- Front housing of a 2 t chain hoist: 0.55 l of gear oil behind, brake and controls dry in front. IP54; 3,000 a year.
- Datum: motor axis and body joint; x right, y up, z forward, mm.
- Body joint: x −88 to 148, y −138 to 88; 6 mm dowels at (−79, 33) and (117, −127).
- Pinion bearing, 35 × 11: on the axis, from z 33.
- Clutch wheel, 148 across: z 11 to 27, on the layshaft.
- Layshaft at (61.9, −53.8): bearing 47 × 14 from z 45, about 3 kN; it slides 1.4 forward when the clutch is slack. Seal 40 × 7 ahead.
- Brake, same axis: seat z 69, pilot bore 48, four M6 screws on a 126 circle from 0°, 112 N m.
- Limit-switch shaft: 8 mm, at (−3, −114).
- Control cover: 238 × 228 about (30, −25), z 92.
- Socket plate, 55 × 160: at x −92, y −14.5, z 52.5.

Oil and electrics share one housing, so the casting is two open rooms back to back: 44 mm deep for the gears, 43 mm for the controls, with a 5 mm wall between them.

I choose A356 in a gravity die. At 3,000 a year that die is a smaller outlay to recover than a pressure die, and it still cores both rooms. The socket pad needs a slide.

Both bearing seats and the dowel holes are cut from the joint's side in one set-up, because together they set the gears' 82 mm centres. The layshaft's seat runs on to z 61. With the clutch slack its bearing reaches z 60.4, so it never bottoms.

The brake's reaction is 112 N m / (4 × 63 mm) = 440 N at each screw. Ribs tie the four screw bosses to the layshaft's boss. A slot 6 mm wide and 1.5 mm deep leads oil that weeps past the seal down behind the brake's flange.

The part in build123d (millimetres):

```python
"""Gear case. X and Y are the brief's; Z starts 80 behind the body joint, so the brief's z is Z - 80."""

from collections import namedtuple
from functools import cache
from math import atan2, ceil, cos, degrees, dist, radians, sin, sqrt, tan
from build123d import *

HALF, BODY_RIGHT, CASE_BOTTOM, BODY_R = 88, 148, -138, 36
JOINT = 80
RIM_BACK = 125
BAY_FLOOR = 129
CASE_FRONT = 172
CASE_MID, CASE_W, CASE_H, CASE_R, CASE_WALL = (30, -25), 238, 228, 37, 4
COVER_PITCH = (194, 190)
NOTCH = (-58, 57)
WALL = 5
RIB = 3.5
CASE_DRAFT = 0.7
SOCKET_PAD_DRAFT = 2
SOCKET_PAD_ROOT = HALF - 10
CAST_STOCK = 1.2
CHAMBER_FRONT = BAY_FLOOR - WALL
SOCKET_FLOOR = 112
CORNER_CORE = (-67, 66.5)
SPIGOT_PLAY = 0.07
CASE_SCREWS, LOBE_SCREWS, CASE_DOWELS = [(-34, 76), (28, 76), (136, 46), (-64, -76)], [(136, -100), (18, -126)], [(-79, 33), (117, -127)]
DOWEL_D = 6
FILLER, DRAIN, LEVEL = (99, 106), (88, 102), (102, -60)  # X, Z
FILLER_SEAT, DRAIN_SEAT, RIGHT_SEAT = HALF - 1, CASE_BOTTOM + 1, BODY_RIGHT - 1
PAD_FACE = -92
SOCKET_Z = 132.5
SOCKET_PLATE = (55, 160)
SOCKET_MID = -14.5
SOCKET_SCREWS = (40, 145)
SUPPLY, CONTROL = (23, 44, 24), (-52, 48, 27)  # each plug's height, flange and barrel
EYE_BOLT, EYE_THREAD = (-48, -124), 13  # behind the control bay; it takes the eye of the pendant's strain wire
CENTRES = 82
LAY_ANGLE = -41
SLIDING = 0.03
LAY = (CENTRES * cos(radians(LAY_ANGLE)), CENTRES * sin(radians(LAY_ANGLE)))
PINION_SEAT = 113
LAY_BEARING = 125
BRAKE_SEAT = 149
LAY_FLOAT = LAY_BEARING + 14 + 2  # the front bearing's seat is deeper than the free disc springs push it; the rear bearing locates the shaft
LEAK_FLOOR = BRAKE_SEAT - 1.5
LEAK_W = 6
BRAKE_PILOT = 48
BRAKE_PCD = 126
LEVER_PIVOT = (-3, -114)
FINGER_Y, SWITCH_X, SWITCH_Z, SWITCH_OFF = -98, -42, BRAKE_SEAT, 14.75
SWITCH_SCREWS = [(SWITCH_X + a * 11.1, FINGER_Y + s * (SWITCH_OFF + a * 5.15)) for s in (-1, 1) for a in (-1, 1)]
PILLAR_SEAT = 144
PILLARS = [(-20, 70), (78, 70), (-20, -40), (102, -121)]
EARTH_AT = (-49, 63)
CUT = Mode.SUBTRACT
ORIGIN = [(0, 0)]


def outline(*corners):
    """A polygon from corners (x, y), (x, y, radius) or (x, y, -chamfer)."""
    if sum(a[0] * b[1] - a[1] * b[0] for a, b in zip(corners, corners[1:] + corners[:1])) < 0:
        corners = corners[::-1]
    with BuildSketch() as shape:
        Polygon(*[c[:2] for c in corners], align=None)
        for x, y, size in (c for c in corners if len(c) == 3):
            (fillet if size > 0 else chamfer)(shape.vertices().sort_by_distance((x, y, 0))[0], abs(size))
    return shape.sketch


def window(x0, x1, y0, y1, radius=0):
    return outline(*[(x, y, radius) if radius else (x, y) for x, y in ((x0, y0), (x1, y0), (x1, y1), (x0, y1))])


def panel(width, height, radius=0, mid=(0, 0)):
    return window(mid[0] - width / 2, mid[0] + width / 2, mid[1] - height / 2, mid[1] + height / 2, radius)


def disc(d, mid=(0, 0)):
    with BuildSketch() as shape:
        with Locations(mid):
            Circle(d / 2)
    return shape.sketch


def slot(length, width, mid=(0, 0), turn=0):
    with BuildSketch() as shape:
        with Locations(mid):
            SlotOverall(length, width, rotation=turn)
    return shape.sketch


def pad(sketch, start, end, draft=0, mode=Mode.ADD, on=Plane.XY):
    """Extrudes a sketch between two heights over a plane; with draft it narrows toward the end."""
    solid = Solid.extrude_taper(sketch.face(), (0, 0, abs(end - start)), draft) if draft else Solid.extrude(sketch.face(), (0, 0, abs(end - start)))
    add(on.offset(start) * (solid if end > start else solid.mirror(Plane.XY)), mode=mode)


def rod(d, start, end, at=ORIGIN, mode=Mode.ADD, on=Plane.XY):
    with Locations(*[on.location * Pos(x, y, (start + end) / 2) for x, y in at]):
        Cylinder(d / 2, abs(end - start), mode=mode)


def bore(d, start, end, at=ORIGIN, on=Plane.XY):
    rod(d, start, end, at, CUT, on)


def turned(*corners, mode=Mode.ADD):
    """Revolves an outline of (radius, z) about Z."""
    revolve(Plane.XZ * outline(*corners), Axis.Z, mode=mode)


def circle_of(d, count, start=0, mid=(0, 0)):
    return [(mid[0] + d / 2 * cos(radians(start + 360 * k / count)), mid[1] + d / 2 * sin(radians(start + 360 * k / count))) for k in range(count)]


def grid(across, high, mid=(0, 0)):
    return [(mid[0] + a * across / 2, mid[1] + b * high / 2) for a in (-1, 1) for b in (-1, 1)]


def groove(d, start, width, inside=False):
    """A circlip or seal groove with its floor at the diameter d."""
    mouth = d / 2 + (-3 if inside else 3)
    turned((d / 2, start), (mouth, start), (mouth, start + width), (d / 2, start + width), mode=CUT)


SIDE = Plane((0, 0, 0), x_dir=(0, 0, 1), z_dir=(-1, 0, 0))  # sketch (Z, Y), heights toward -X
UNDER = Plane.XZ  # sketch (X, Z), heights toward -Y
Holes = namedtuple("Holes", "kind d start end at on through pitch", defaults=(ORIGIN, Plane.XY, False, None))
COARSE = {3: 0.5, 4: 0.7, 5: 0.8, 6: 1, 8: 1.25, 10: 1.5, 12: 1.75}
DRILL_POINT = 140
LEAD_IN = 0.5


def drilled(holes):
    """Diameter and depth of the drill that makes these holes, or goes before their tap or reamer."""
    depth = abs(holes.end - holes.start)
    if holes.kind == "tap":
        pitch = holes.pitch or COARSE[holes.d]
        return round(holes.d - pitch, 1), depth + 2 * pitch
    return (round(holes.d - 0.3, 1), depth + 1) if holes.kind == "ream" else (holes.d, depth)


def machined(table):
    """Cuts sets of holes: fits get a 30 degree lead-in, blind drilled ones end in the drill's point."""
    cutters = []
    for holes in table.values():
        r, depth = holes.d / 2, abs(holes.end - holes.start)
        side = [(r + LEAD_IN, 0), (r, LEAD_IN * tan(radians(60))), (r, depth)] if holes.kind in ("ream", "seat") else [(r, 0), (r, depth)]
        if holes.kind in ("drill", "tap", "ream") and not holes.through:
            d, deep = drilled(holes)
            side += [(d / 2, depth), (d / 2, deep)] * (deep > depth)
            depth = deep + d / 2 / tan(radians(DRILL_POINT / 2))
        inward = 1 if holes.end > holes.start else -1
        hole = Solid.revolve(Plane.XZ * outline(*[(x, holes.start + inward * z) for x, z in ((0, 0), *side, (0, depth))]).face(), 360, Axis.Z)
        cutters += [holes.on.location * Pos(*spot) * hole for spot in holes.at]
    add(cutters, mode=CUT)


def die_draft(depth):
    """The draft of a die casting's inside wall."""
    return ceil(95 / sqrt(abs(depth))) / 10


def core(sketch, start, end, radius=1.5, draft=None):
    """A drafted prism with a rounded end: a pocket or a boss of a casting."""
    solid = Solid.extrude_taper(sketch.face(), (0, 0, abs(end - start)), draft or die_draft(end - start))
    solid = solid.fillet(radius, solid.faces().sort_by(Axis.Z)[-1].edges())
    return Pos(0, 0, start) * (solid if end > start else solid.mirror(Plane.XY))


def stepped(room, *bosses):
    """A pocket less the steps or bosses that stand in it, with fillets at their feet."""
    rest, skin, solids = room.cut(*bosses).solid(), room.shell(), Compound(bosses)
    return rest.fillet(1, [edge for edge in rest.edges() if solids.distance_to(edge @ 0.5) < 1e-4 and skin.distance_to(edge @ 0.5) < 1e-4])


def grown(sketch, by):
    return Face(sketch.face().outer_wire().offset_2d(by)) if by else sketch.face()


def cell(room, spot, radius=3.5):
    """The part of a divided sketch round the spot, with its corners rounded."""
    return grown(grown(room.faces().sort_by_distance((*spot, 0))[0], -radius), radius)


def rib(a, b, width=RIB):
    return slot(dist(a, b) + width, width, ((a[0] + b[0]) / 2, (a[1] + b[1]) / 2), degrees(atan2(b[1] - a[1], b[0] - a[0])))


def wall_bosses(d, spots, rim, neck=None):
    """Bosses, each tied to the nearest wall."""
    feet = [tuple(rim.face().outer_wire().closest_points((*spot, 0))[0])[:2] for spot in spots]
    return [rib(spot, foot, neck or d) for spot, foot in zip(spots, feet)] + [disc(d, spot) for spot in spots if neck]


def faced(back, front):
    with Locations((0, 0, back - 5), (0, 0, front + 5)):
        Box(2 * CASE_W, 2 * CASE_W, 10, mode=CUT)


def joint_outline(inset=0):
    """The outline of body and gear case at their joint."""
    corners = outline((-HALF, HALF, BODY_R), (-HALF, -HALF, 30), (-50, -HALF, 8), (-10, CASE_BOTTOM, 15), (BODY_RIGHT, CASE_BOTTOM, BODY_R), (BODY_RIGHT, HALF, BODY_R))
    return grown(corners, -inset)


def corner_notch(wall=0):
    return window(-HALF - 20, NOTCH[0] + wall, NOTCH[1] - wall, HALF + 20, 4 + wall)


def duct(wall=0):
    """The dry passage of the motor's leads through the oil room."""
    return window(120 - wall, BODY_RIGHT - WALL + 3 * wall, 4 - wall, 35 + wall, 5 + wall)


def oil_room(rim):
    """What the rim, the duct and the bosses at the joint leave to the oil."""
    walls = [corner_notch(WALL), duct(WALL), *wall_bosses(14, CASE_SCREWS + LOBE_SCREWS + CASE_DOWELS, joint_outline()), *wall_bosses(16, [LEVER_PIVOT], joint_outline(), RIB)]
    return cell(rim - walls, (0, 0), 4.5)


PINION_BOSS, COVER_SCREWS, SCREW_SEAT = (PINION_SEAT - 4.5, PINION_SEAT + 23), grid(*COVER_PITCH, CASE_MID), BAY_FLOOR - 0.5
CASE_GROOVES = [(37, PINION_SEAT - 1.6, 1.6), (37, PINION_SEAT + 11, 1.6)]  # DIN 472 35
BRAKE_BOSSES = circle_of(BRAKE_PCD, 4, 0, LAY)
BAY_BOSSES = [(15, BRAKE_SEAT, BRAKE_BOSSES), (12, PILLAR_SEAT, [*PILLARS, EARTH_AT]), (9.5, SWITCH_Z, SWITCH_SCREWS)]
LEAK_WAY = [(LAY[0], LAY[1] - r) for r in (16, 34)]  # what the layshaft's seal weeps runs down behind the brake's flange, clear of the linings
CASE_HOLES = {
    "6204 seat": Holes("seat", 47, CHAMBER_FRONT, LAY_FLOAT, [LAY]),  # housing seat 6204, H7; the ring slides as the clutch is set
    "6202 seat": Holes("seat", 35, *PINION_BOSS, through=True),  # housing seat 6202
    "case screws": Holes("drill", 6.6, JOINT, BAY_FLOOR, CASE_SCREWS + LOBE_SCREWS, through=True),
    "dowels": Holes("ream", DOWEL_D + SLIDING, JOINT, JOINT + 11, CASE_DOWELS),
    "limit shaft": Holes("ream", 8, BAY_FLOOR, BAY_FLOOR - 14, [LEVER_PIVOT], through=True),
    "limit shaft's relief": Holes("drill", 9, JOINT, BAY_FLOOR - 14, [LEVER_PIVOT]),
    "seal seat": Holes("seat", 40, BRAKE_SEAT + 3, LAY_FLOAT, [LAY], through=True),
    "screw seats": Holes("recess", 11, BAY_FLOOR + 1, SCREW_SEAT, CASE_SCREWS + LOBE_SCREWS),
    "cover screws": Holes("tap", 6, CASE_FRONT, CASE_FRONT - 15, COVER_SCREWS),
    "brake screws": Holes("tap", 6, BRAKE_SEAT, BRAKE_SEAT - 16.5, BRAKE_BOSSES),
    "pillars and earth": Holes("tap", 5, PILLAR_SEAT, PILLAR_SEAT - 9.5, [*PILLARS, EARTH_AT]),
    "switch screws": Holes("tap", 3, SWITCH_Z, SWITCH_Z - 7, SWITCH_SCREWS),
    "filler seat": Holes("recess", 24, -HALF - 1, -FILLER_SEAT, [FILLER], UNDER),
    "filler": Holes("tap", 16, -FILLER_SEAT, -FILLER_SEAT + 13, [FILLER], UNDER, True, 1.5),
    "drain seat": Holes("recess", 16, -CASE_BOTTOM, -DRAIN_SEAT, [DRAIN], UNDER),
    "drain": Holes("tap", 10, -DRAIN_SEAT, -DRAIN_SEAT - 10, [DRAIN], UNDER, True, 1),
    "level seat": Holes("recess", 16, -BODY_RIGHT, -RIGHT_SEAT, [LEVEL], SIDE),
    "level plug": Holes("tap", 10, -RIGHT_SEAT, -RIGHT_SEAT + 10, [LEVEL], SIDE, True, 1),
    "eye bolt": Holes("tap", 6, RIM_BACK, RIM_BACK + EYE_THREAD + 2, [EYE_BOLT]),
    "sockets": Holes("recess", 30, -PAD_FACE, HALF - 9, [(SOCKET_Z, SUPPLY[0]), (SOCKET_Z, CONTROL[0])], SIDE, True),
    "plate screws": Holes("tap", 5, -PAD_FACE, -PAD_FACE - 9.5, grid(*SOCKET_SCREWS, (SOCKET_Z, SOCKET_MID)), SIDE)}


def gear_chamber():
    """The oil room of the gear case, with pads for the plugs, and the bosses that stand in it"""
    pads = [panel(28, 24, 4, (FILLER[0], HALF)), panel(20, 16, 3, (DRAIN[0], CASE_BOTTOM)), panel(16, 20, 3, (BODY_RIGHT, LEVEL[1]))]
    room = core(cell(oil_room(joint_outline(WALL)) - pads, (0, 0), 4), JOINT - CAST_STOCK, CHAMBER_FRONT, 2)
    room = stepped(room, core(window(-120, -32, -120, 120), BAY_FLOOR, SOCKET_FLOOR - WALL, 4))
    return stepped(room, core(disc(47), BAY_FLOOR, PINION_BOSS[0], 1))


def control_bay():
    """The room under the cover, with the ribbed bosses of brake, bearings and switches"""
    rim = panel(CASE_W, CASE_H, CASE_R, CASE_MID)
    room = core(cell(grown(rim, -CASE_WALL) - wall_bosses(14, COVER_SCREWS, rim), (0, 0), 4), CASE_FRONT + CAST_STOCK, BAY_FLOOR)
    bosses = [core(disc(59, LAY), CHAMBER_FRONT, BRAKE_SEAT + CAST_STOCK, 1), core(disc(47), CHAMBER_FRONT, PINION_BOSS[1], 1), core(disc(13, EYE_BOLT), CHAMBER_FRONT, RIM_BACK + EYE_THREAD + 7, 1),
              *[core(disc(d, spot), CHAMBER_FRONT, top + CAST_STOCK, 0.5) for d, top, spots in BAY_BOSSES for spot in spots]]
    ribs = [core(rib(LAY, spot, WALL), CHAMBER_FRONT, BRAKE_SEAT - 5, 1.2) for spot in BRAKE_BOSSES]
    return stepped(room, *bosses) - ribs - core(disc(BRAKE_PILOT + 3, LAY), BRAKE_SEAT, BRAKE_SEAT + 3, 0.5)


def socket_pad():
    return panel(SOCKET_PLATE[0] + 3, SOCKET_PLATE[1] + 3, 7, (SOCKET_Z, SOCKET_MID))


@cache
def gear_case_casting():
    back, front = JOINT - CAST_STOCK, CASE_FRONT + CAST_STOCK
    with BuildPart() as part:
        pad(socket_pad(), SOCKET_PAD_ROOT, CAST_STOCK - PAD_FACE, SOCKET_PAD_DRAFT, on=SIDE)
        split(bisect_by=SIDE.offset(SOCKET_PAD_ROOT).shift_origin((-SOCKET_PAD_ROOT, 0, RIM_BACK + 1)).rotated((0, 2, 0)))
        pad(panel(CASE_W, CASE_H, CASE_R, CASE_MID), front, RIM_BACK, CASE_DRAFT)
        pad(joint_outline(), RIM_BACK, back, CASE_DRAFT)
        add(core(corner_notch(), back, JOINT + 8, 1), mode=CUT)
        # cored rooms and holes
        add([core(window(-82, -38, -68, 48, 6), BAY_FLOOR, SOCKET_FLOOR), core(disc(14, CORNER_CORE), JOINT + 8, CHAMBER_FRONT)], mode=CUT)
        pad(duct(), back, BAY_FLOOR + 2, 1.4, CUT)
        pad(disc(47 - 2 * CAST_STOCK, LAY), CHAMBER_FRONT, LAY_FLOAT - CAST_STOCK, 2.5, CUT)
        pad(disc(40 - 2 * CAST_STOCK, LAY), BRAKE_SEAT + 3, LAY_FLOAT - CAST_STOCK, 2.5, CUT)
        for face in PINION_BOSS:
            pad(disc(35 - 2 * CAST_STOCK), face, sum(PINION_BOSS) / 2, 2.5, CUT)
        add([gear_chamber(), control_bay()], mode=CUT)
    return part.part


with BuildPart() as part:
    add(gear_case_casting())
    faced(JOINT, CASE_FRONT)
    split(bisect_by=SIDE.offset(-PAD_FACE), keep=Keep.BOTTOM)
    # seats and holes
    pad(disc(60, LAY) - disc(BRAKE_PILOT - SPIGOT_PLAY, LAY), BRAKE_SEAT, BRAKE_SEAT + 4, mode=CUT)
    for d, top, spots in BAY_BOSSES:
        bore(d, top, top + 2, spots)
    machined(CASE_HOLES)
    pad(rib(*LEAK_WAY, LEAK_W), LEAK_FLOOR, BRAKE_SEAT + 4, mode=CUT)
    for sizes in CASE_GROOVES:
        groove(*sizes, inside=True)

result = part.part
```
